The part arm of a take-out robot ends in a flat foot, and below it hangs an air-driven wrist. This part holds the wrist together and hangs it from the arm. The datum is the centre of the arm's hole pattern.

- Arm foot: four M5 threads, 30 mm apart along the clamp axis and 72 mm across it. It is 84 mm long across that axis.
- Air cylinder: 43.5 mm square, its axis 4 mm off the datum along the clamp axis, with four M6 threads on a 34 mm square in its top.
- Two side plates, 8 mm thick with 44 mm between them, each have two M4 threads in the top edge, 16 mm apart and centred on the datum.
- The wrist is to be built on the bench and swapped as one unit.
- The tool and part weigh 5 kg, centred 78 mm from the datum along the clamp axis, and are lifted at 12 m/s².
- Build rate: 400 a year.

Swapping the wrist whole settles the screws' directions. Cylinder and side plates are screwed on from above, on the bench. Then four M5 screws go up from below into the arm. These lie 36 mm from the middle, outside the side plates at 30 mm, so a key reaches them with the wrist complete.

All heads must be sunk, since the top lies flat against the arm. I take 14 mm plate: the M6 heads need 6.5 mm, which leaves 7.5 mm under them. The M4 counterbores are 6 mm deep and those for the M5 screws, from below, 5.5.

The outline is 55 x 84 mm, as long as the arm's foot. Loads are small: 5 x 21.8 x 0.078 = 8.5 N m over rows 30 mm apart asks about 142 N of an M5 screw, and the load's weight adds 27 N. Milled 6061 keeps the weight down on the fastest axis, and one plate with holes from two sides is quick to make.

The part in build123d (millimetres):

```python
"""Wrist head.

x runs along the clamp axis toward the tool, z up from the plate's underside. The datum, the centre of the arm's hole pattern, lies at x = 6, y = 0.
"""

import math
from functools import cache
from build123d import *

UP, DOWN, LEFT, RIGHT, FORE, AFT = (Vector(v) for v in ((0, 0, 1), (0, 0, -1), (-1, 0, 0), (1, 0, 0), (0, -1, 0), (0, 1, 0)))
BOTH = (-1, 1)
CUT = Mode.SUBTRACT
CLEAR = {3: 3.4, 4: 4.5, 5: 5.5, 6: 6.6, 8: 9, 12: 13.5, 16: 18}
SINK = {4: 8, 5: 9.5, 6: 11}
SOLE_L = 84
TOOL_X = 6
WRIST_HEAD_T, WRIST_W, WRIST_GAP, WRIST_CHEEK = 14, 50, 44, 8
WRIST_SCREWS = [(TOOL_X + a * 15, b * 36) for a in BOTH for b in BOTH]
WRIST_CHEEK_SCREWS = (TOOL_X - 8, TOOL_X + 8)
ROD_X = 2
RAM_HOLES = 17


def spot(point, way=UP, along=None):
    """A place whose z axis points that way."""
    return Location(Plane(origin=point, z_dir=way, x_dir=along))


def tangents(before, corner, after, radius):
    """Start, middle and end of the arc that rounds a corner."""
    a, b = (before - corner).normalized(), (after - corner).normalized()
    half = math.radians(a.get_angle(b)) / 2
    reach = radius / math.tan(half)
    return corner + a * reach, corner + (a + b).normalized() * (radius / math.sin(half) - radius), corner + b * reach


def outline(*corners, mode=Mode.ADD):
    """A closed sketch through (x, y) and (x, y, radius)."""
    points = [Vector(c[0], c[1]) for c in corners]
    arcs = [tangents(points[k - 1], p, points[(k + 1) % len(points)], c[2]) if len(c) > 2 else (p,) for k, (p, c) in enumerate(zip(points, corners))]
    edges = []
    for arc, following in zip(arcs, arcs[1:] + arcs[:1]):
        if len(arc) > 1:
            edges.append(Edge.make_three_point_arc(*arc))
        if (arc[-1] - following[0]).length > 1e-6:
            edges.append(Edge.make_line(arc[-1], following[0]))
    add(Face(Wire(edges)), mode=mode)


def window(x0, x1, y0, y1, radius=0, mode=Mode.ADD):
    outline(*[(x, y, radius) if radius else (x, y) for x, y in ((x0, y0), (x1, y0), (x1, y1), (x0, y1))], mode=mode)


def studs(points, way, d, length, mode=Mode.ADD):
    """Cylinders that stand on the points."""
    with Locations(*[spot(p, way) for p in points]):
        Cylinder(d / 2, length, align=(Align.CENTER, Align.CENTER, Align.MIN), mode=mode)


def drill(points, face, d, depth):
    """Holes into a face that looks that way."""
    studs(points, -face, d, depth, CUT)


def counterbore(points, face, m, depth, through):
    drill(points, face, CLEAR[m], through)
    drill(points, face, SINK[m], depth)


RAM_SCREWS = [(ROD_X + a * RAM_HOLES, b * RAM_HOLES) for a in BOTH for b in BOTH]
WRIST_OUT = WRIST_GAP / 2 + WRIST_CHEEK


@cache
def make_wrist_head():
    t = WRIST_HEAD_T
    with BuildPart() as head:
        with BuildSketch():
            window(TOOL_X - WRIST_W / 2 - 4, TOOL_X + WRIST_W / 2 + 1, -SOLE_L / 2, SOLE_L / 2, 3)
        extrude(amount=t)
        counterbore([(x, y, 0) for x, y in WRIST_SCREWS], DOWN, 5, 5.5, t)
        counterbore([(x, y, t) for x, y in RAM_SCREWS], UP, 6, 6.5, t)
        counterbore([(x, a * (WRIST_OUT - WRIST_CHEEK / 2), t) for x in WRIST_CHEEK_SCREWS for a in BOTH], UP, 4, 6, t)
    return head.part


result = make_wrist_head()
```
